The left temple of a tortoiseshell eyeglass frame runs from the hinge to behind the ear, where an optician bends it warm to fit. Distances are from the hinge pin. A metal leaf bears on its inner side, 0.5 mm outboard of the pin and from 2.2 to 9.4 mm behind it. The leaf also caps the end, 4.2 mm high and out to 3.2 mm outboard, and a 1.5 mm radius fills its inside corner. Rivets 1 mm thick, with 1.8 mm heads countersunk at 90° into the outer face, pass through at 5.3 and 7.9 mm. A bought wire, 1.4 mm across and 135 mm long with a 33 x 3 x 1 mm paddle at the hinge end, must be hidden inside. The ear is 99 mm back and presses outward with 1 N all day. The pin leans 1.8° about the open temple's line, yet the open temple must hang level. Folded, the other temple's middle line passes 4.1 mm away behind the bridge. Yearly need: 2,000.

Acetate cut from patterned sheet gives the look and can be rebent warm; the wire carries the steady load that would make acetate creep. The wire is shot into the hot, straight strip from the hinge end, so its channel is open there until the leaf caps it.

A thickness of 3 mm leaves 0.8 mm over the wire. The height is 4.2 mm at the leaf, 3.8 where the other temple passes, 3.6 at the ear and 4.8 at the tip. Beside the paddle the cover falls to 0.55 mm.

The first 38 mm stay straight, past the paddle. Then the shaft bows in by 6° up to the ear, turns down 51° on an 18 mm radius and ends 146 mm from the pin. The downward bend is rolled 24° toward the head. All bends are rolled 1.8° against the hinge end to cancel the pin's lean. The leaf is let 0.3 mm into the inner face.

CAD program (CadQuery, mm):

```python
"""Temple left."""

import math
import cadquery as cq

HINGE_W = 4.2
FORK_ROOT, FORK_R, FORK_END, FORK_T = -2.2, 1.5, -9.4, 1
NEST = 1.8  # both pins lean this much about the open temples' lines: open, the temples are level; folded, they pass each other
RIVET_HOLE = 1.05
RIVET_PITCH = 2.6
HEAD_D = 1.8
HEAD_PROUD = 0.1
TEMPLE_RIVETS = [-5.3, -5.3 - RIVET_PITCH]
TEMPLE_Z, TEMPLE_T, TEMPLE_R, TEMPLE_SEAT = -1.7, 3, 1, -0.5
BOW_START, BOW_ANGLE = 38, 6  # behind the core's paddle the shaft bows in toward the head
SHAFT_L, EAR_R, EAR_ANGLE, TIP_L = 99, 18, 51, 29
EAR_ROLL = 24  # the tip bends down, and by this much inward
HEAD_L, NECK_H, TIP_H = 10, 3.6, 4.8  # the head is as high as the hinge; heights at the ear and at the tip
CORE_D, CORE_L, CORE_START, CORE_POINT = 1.4, 135, 2.6, 2  # catalogue wire core
PADDLE_L, PADDLE_W, PADDLE_T, PADDLE_RUN = 33, 3, 1, 4
TEMPLE_OUT = TEMPLE_Z - TEMPLE_T / 2
TEMPLE_GRIP = TEMPLE_SEAT + FORK_T - TEMPLE_OUT
BOW_R = (SHAFT_L - BOW_START) / math.radians(BOW_ANGLE)
TIP_START = SHAFT_L + EAR_R * math.radians(EAR_ANGLE)
SPINE_L = TIP_START + TIP_L

X_AXIS, Y_AXIS, Z_AXIS = (1, 0, 0), (0, 1, 0), (0, 0, 1)


def ease(v, start, end):
    """Rises smoothly from 0 at start to 1 at end."""
    t = min(max((v - start) / (end - start), 0), 1)
    return t * t * (3 - 2 * t)


def pos(x, y, z):
    return cq.Location((x, y, z))


def rot(axis, angle):
    return cq.Location((0, 0, 0), axis, angle)


def run(s, start, end):
    return min(max(s, start), end) - start


def along_shaft(s):
    """The place on the shaft at s from the pin; the shaft runs toward -x and bows toward z."""
    bow = pos(0, 0, BOW_R) * rot(Y_AXIS, math.degrees(run(s, BOW_START, SHAFT_L) / BOW_R)) * pos(0, 0, -BOW_R)
    return pos(-run(s, 0, BOW_START), 0, TEMPLE_Z) * rot(X_AXIS, -NEST) * bow


def across(s):
    """The place across temple and core at s from the pin; x runs along the temple's height. Their bends undo the pin's lean."""
    ear = (
        pos(0, -EAR_R, 0)
        * rot(Z_AXIS, math.degrees(run(s, SHAFT_L, TIP_START) / EAR_R))
        * pos(-run(s, TIP_START, SPINE_L), EAR_R, 0)
    )
    section = cq.Location(cq.Plane((0, 0, 0), (0, 1, 0), (-1, 0, 0)))
    return along_shaft(s) * rot(X_AXIS, -EAR_ROLL) * ear * rot(X_AXIS, EAR_ROLL + NEST) * section


def placed(part, location):
    return cq.Workplane(obj=part.val().moved(location))


def core_wire():
    """The core with its way in from the hinge end."""
    shank, point = CORE_START + PADDLE_L, CORE_START + CORE_L - CORE_POINT
    paddle = cq.Workplane("XY").rect(PADDLE_W, PADDLE_T).extrude(shank - PADDLE_RUN)
    neck = (
        cq.Workplane("XY")
        .rect(PADDLE_W, PADDLE_T)
        .workplane(offset=PADDLE_RUN)
        .circle(CORE_D / 2)
        .loft()
    )
    straight = cq.Workplane("XY").circle(CORE_D / 2).extrude(BOW_START - shank)
    bow = cq.Workplane("YZ").circle(CORE_D / 2).revolve(BOW_ANGLE, (0, BOW_R, 0), (1, BOW_R, 0))
    ear = cq.Workplane("YZ").circle(CORE_D / 2).revolve(EAR_ANGLE, (-EAR_R, 0, 0), (-EAR_R, 1, 0))
    end = cq.Workplane("XY").circle(CORE_D / 2).extrude(point - TIP_START)
    cone = cq.Workplane(obj=cq.Solid.makeCone(CORE_D / 2, CORE_D / 10, CORE_POINT))
    return (
        placed(paddle, across(0))
        .union(placed(neck, across(shank - PADDLE_RUN)))
        .union(placed(straight, across(shank)))
        .union(placed(bow, along_shaft(BOW_START)))
        .union(placed(ear, along_shaft(SHAFT_L) * rot(X_AXIS, -EAR_ROLL)))
        .union(placed(end, across(TIP_START)))
        .union(placed(cone, across(point)))
    )


def temple_height(s):
    return HINGE_W + (NECK_H - HINGE_W) * ease(s, HEAD_L, SHAFT_L) + (TIP_H - NECK_H) * ease(s, SHAFT_L, SPINE_L)


def temple_section(s):
    height = temple_height(s)
    outline = (
        cq.Workplane("XY")
        .moveTo(TEMPLE_R - height / 2, -TEMPLE_T / 2)
        .line(height - 2 * TEMPLE_R, 0)
        .tangentArcPoint((TEMPLE_R, TEMPLE_R))
        .line(0, TEMPLE_T - 2 * TEMPLE_R)
        .tangentArcPoint((-TEMPLE_R, TEMPLE_R))
        .line(2 * TEMPLE_R - height, 0)
        .tangentArcPoint((-TEMPLE_R, -TEMPLE_R))
        .line(0, 2 * TEMPLE_R - TEMPLE_T)
        .tangentArcPoint((TEMPLE_R, -TEMPLE_R))
        .close()
    )
    return outline.val().moved(across(s))


def make_temple():
    temple = cq.Workplane(obj=cq.Solid.makeLoft([temple_section(SPINE_L * k / 48) for k in range(49)]))

    tip = (
        cq.Workplane("XY")
        .moveTo(0, -TEMPLE_T / 2)
        .lineTo(TIP_H / 2 - TEMPLE_R, -TEMPLE_T / 2)
        .tangentArcPoint((TEMPLE_R, TEMPLE_R))
        .line(0, TEMPLE_T - 2 * TEMPLE_R)
        .tangentArcPoint((-TEMPLE_R, TEMPLE_R))
        .lineTo(0, TEMPLE_T / 2)
        .close()
        .revolve(180, (0, 0, 0), (0, -1, 0))
    )

    # room for the temple leaf
    top = TEMPLE_SEAT + FORK_T
    room = (
        cq.Workplane("XZ")
        .moveTo(FORK_END, TEMPLE_SEAT)
        .lineTo(FORK_ROOT - FORK_R, TEMPLE_SEAT)
        .tangentArcPoint((FORK_R, -FORK_R))
        .lineTo(FORK_ROOT, -5)
        .lineTo(3, -5)
        .lineTo(3, top)
        .lineTo(FORK_END, top)
        .close()
        .extrude(HINGE_W, both=True)
    )

    outside = cq.Workplane(cq.Plane((0, 0, TEMPLE_OUT - HEAD_PROUD), (1, 0, 0), (0, 0, -1)))
    return (
        temple.union(placed(tip, across(SPINE_L)))
        .cut(room)
        .cut(core_wire())  # the core is shot in from the hinge end
        .copyWorkplane(outside)
        .pushPoints([(x, 0) for x in TEMPLE_RIVETS])
        .cskHole(RIVET_HOLE, HEAD_D + 2 * HEAD_PROUD, 90, depth=TEMPLE_GRIP)
    )


result = make_temple()
```
